Inside the twist-on cap of a charging inlet, this part holds the cap to the inlet and traps its seal. Datum: z 0 is the part's inlet side, z rising into the cap.
- Inlet lip: bore 74, underside bearing at z 2. Two opposite entries pass 37.7 mm of width out to 78 across; a 60° turn follows. The inlet's deck lies at z -0.5.
- Turning must draw the cap in by 0.8 mm against 26 to 41 N from the seal.
- Cap, joined for life: bore 66.4 from z 8 down to 5.45, flared to 67.8 at 5.1; ceiling at z 8.
- Seal: a ring of 69.8 bore, 2 thick, backed by the cap at z 7.
- The cap's hollow grip, at z 8 62.4 long and 8.9 wide at its waist with flanks of 73.3 radius, stays open through this part.
- Same climate as the vehicle; 20,000 a year.

Lugs moulded in the cap would sit under the seal as an undercut. A separate disc avoids that, and the seal can be laid in before it closes. It uses PA6-GF30 V0, to weld with a cap of the same nylon.

Two lugs, 36 mm wide and 77.2 mm across, reach 1.6 mm under the lip. They are 2 mm thick. Ramps 8 mm long fall 0.9 mm at their ends, more than the 0.8 mm to be drawn in, so they start under the lip freely.

The shoulder at z 5 is 72 mm across and holds the seal's inner edge by about 1 mm. Above it, the 67.2 mm spigot is 0.4 mm a side too large for the bore: that step melts in the ultrasonic weld. The window's rim stands 0.5 mm higher, meets the ceiling to end the travel, and leaves room for flash.

Both sides of the window are cored out, leaving a 2 mm floor.

CAD program (build123d, mm):

```python
"""Locking disc."""

from math import radians, tan
from build123d import *

DRAFT = 0.6
SLOPE = tan(radians(DRAFT))
CAP_R = 44.7
CAP_H = 9.5
CAP_WALL = 2.5
GRIP_R = 31.5
GRIP_WAIST = 9.5
GRIP_FLANK = 73
DISC_R, DISC_H, DISC_WALL, DISC_EDGE, LUG_R, LUG_W, LUG_T = 36, 8, 2, 0.8, 38.6, 36, 2
SPIGOT_R = 33.6
SPIGOT_H = 7.5
SPIGOT_WALL = 1.6
RAMP_L = 8
RAMP_H = 0.9
CAP_SEAL_T = 2
UP = (Align.CENTER, Align.CENTER, Align.MIN)


def profile(*corners):
    """A section in the XZ plane from corners (r, z), or (r, z, radius) where rounded."""
    with BuildSketch(Plane.XZ, mode=Mode.PRIVATE) as s:
        Polygon(*[c[:2] for c in corners], align=None)
        for c in corners:
            if len(c) == 3:
                fillet(s.vertices().sort_by_distance((*c[:2], 0))[0], c[2])
    return s.sketch


def waist(z, grow=0):
    """The window's outline, a little larger than the hollow of the cap's grip."""
    with BuildSketch(Plane.XY.offset(z), mode=Mode.PRIVATE) as s:
        Circle(GRIP_R + grow)
        with GridLocations(GRIP_WAIST + 2 * GRIP_FLANK, 0, 2, 1):
            Circle(GRIP_FLANK - grow, mode=Mode.SUBTRACT)
    return s.sketch


with BuildPart() as p:
    # Two lugs with lead-in ramps
    extrude(profile((-LUG_W / 2, 0), (LUG_W / 2, 0), (LUG_W / 2, LUG_T - RAMP_H), (LUG_W / 2 - RAMP_L, LUG_T),
                    (RAMP_L - LUG_W / 2, LUG_T), (-LUG_W / 2, LUG_T - RAMP_H)), CAP_R, both=True)
    Cylinder(LUG_R, LUG_T, align=UP, mode=Mode.INTERSECT)
    # The disc's shoulder keeps the seal; its spigot is welded into the cap
    Cone(DISC_R, DISC_R - 0.1, CAP_H - CAP_WALL - CAP_SEAL_T, align=UP)
    Cylinder(SPIGOT_R, SPIGOT_H, align=UP)
    # The window's rim ends the weld's travel and leaves room for its flash
    extrude(waist(SPIGOT_H, 0.9), DISC_H - SPIGOT_H)
    loft([waist(0), waist(DISC_H, -SLOPE * DISC_H)], ruled=True, mode=Mode.SUBTRACT)
    fillet(p.faces().sort_by(Axis.Z)[0].inner_wires()[0].edges(), DISC_EDGE)
    # Cored out on both sides of the window
    with BuildSketch(Plane.XY.offset(DISC_H)) as s:
        with GridLocations(GRIP_WAIST + 2 * GRIP_FLANK, 0, 2, 1):
            Circle(GRIP_FLANK - DISC_WALL)
        Circle(SPIGOT_R - SPIGOT_WALL, mode=Mode.INTERSECT)
        fillet([v for v in s.vertices() if abs(v.Y) > 1], 1)
    extrude(amount=DISC_WALL - DISC_H, taper=1, mode=Mode.SUBTRACT)

result = p.part
```
